In a micro servo, this small bush joins the steel output gear to the shaft of the position sensor, and any play in it becomes a position error. Heights are from the gear's underside. The gear has a socket 3.4 mm across, 4 mm deep, with one flat 1.4 mm from the axis. The sensor's shaft is 1.8 mm across and comes from below; its flat, 0.6 mm from the axis, starts at 0.95 mm and runs to the shaft's tip. The gear, with the bush in it, is pushed down over the shaft blind, and the flats must find each other. A faster steel gear runs against the bush's lower face. The joint carries about 55 N sideways at stall. 100,000 are needed each year.

Two steel parts with moulded and ground flats can't meet without play, so the bush has to yield. Acetal does that, and it also runs well against the steel gear below, where the bush acts as a thrust washer. It is injection moulded.

Above the mouth and ramp for the shaft, the wall is an even 0.78 mm all round, including at the flats; in the round mouth it thins to 0.48 mm at the outer flat. Eight outer ribs are oversize by 0.08 mm across the socket, and four inner ribs grip the shaft, two of them on its flat. They crush to fit whatever the scatter in size.

For blind assembly, the lower 1.2 mm is a round 1.82 mm mouth that centres the shaft. A 0.9 mm ramp above it turns the flat into line before the ribs grip. The top edge is tapered to enter the gear's socket.

The side load spreads over nearly the full 4 mm length: 55 N / (1.8 x 3.7 mm) is a mean pressure of 8.3 MPa.

The model, in CadQuery:

```python
"""Coupling. An acetal bush between the output gear and the potentiometer's shaft; its lower face is the gear's thrust washer.
Crush ribs inside and outside take all play out of both flats, which fit one way only"""

import math

import cadquery as cq

WALL = 1.0
LEAD_IN = 0.3
CRUSH_RIB_W = 0.4
RUNNING_PLAY = 0.02
BREAK = 0.1  # the ramp ends this far inside the shaft's flat
COUPLING_D, COUPLING_FLAT, COUPLING_L, COUPLING_MOUTH_L, COUPLING_RAMP_L = 3.4, 1.4, 4, 1.2, 0.9  # flats are measured from the axis
COUPLING_RIB_W, COUPLING_RIB_PITCH, COUPLING_RIBS, COUPLING_GRIP = 0.2, 0.9, 8, 0.08  # the inner ribs, and how many there are outside
SHAFT_D = 1.8
SHAFT_FLAT = 0.6


def d_outline(d, flat, play=0.0):
    """A round with one flat, on +x."""
    r, x = (d + play) / 2, flat + play / 2
    y = math.sqrt(r**2 - x**2)
    return cq.Workplane("XY").moveTo(x, y).threePointArc((-r, 0), (x, -y)).close()


mouth_r, ramp_r, ramp_end = (SHAFT_D + RUNNING_PLAY) / 2, SHAFT_FLAT - BREAK, COUPLING_MOUTH_L + COUPLING_RAMP_L

# the ribs on the shaft
shaft_ribs = (
    cq.Workplane("XY")
    .rarray(1, COUPLING_RIB_PITCH, 1, 2)
    .rect(SHAFT_D, COUPLING_RIB_W)
    .extrude(COUPLING_L)
    .cut(d_outline(SHAFT_D, SHAFT_FLAT, -COUPLING_GRIP).extrude(COUPLING_L))
)

# the ribs in the socket
socket_ribs = (
    cq.Workplane("XY")
    .polarArray(COUPLING_D / 2, 180 / COUPLING_RIBS, 360, COUPLING_RIBS)
    .rect(WALL, CRUSH_RIB_W)
    .extrude(COUPLING_L)
    .intersect(d_outline(COUPLING_D, COUPLING_FLAT, COUPLING_GRIP).extrude(COUPLING_L))
)

# the wall
wall = (
    d_outline(COUPLING_D, COUPLING_FLAT, -RUNNING_PLAY)
    .extrude(COUPLING_L)
    .cut(d_outline(SHAFT_D, SHAFT_FLAT, RUNNING_PLAY).extrude(COUPLING_L))
)

# lead-in for the gear's socket
lead_in = cq.Solid.makeCone(COUPLING_D / 2 - LEAD_IN + COUPLING_L, COUPLING_D / 2 - LEAD_IN, COUPLING_L)

# a round mouth finds the shaft, then a ramp turns its flat into line
mouth = (
    cq.Workplane("XZ")
    .polyline([(0, 0), (mouth_r + LEAD_IN, 0), (mouth_r, LEAD_IN), (mouth_r, COUPLING_MOUTH_L), (ramp_r, ramp_end), (0, ramp_end)])
    .close()
    .revolve(360, (0, 0), (0, 1))
)

result = wall.union(shaft_ribs).union(socket_ribs).intersect(lead_in).cut(mouth)
```
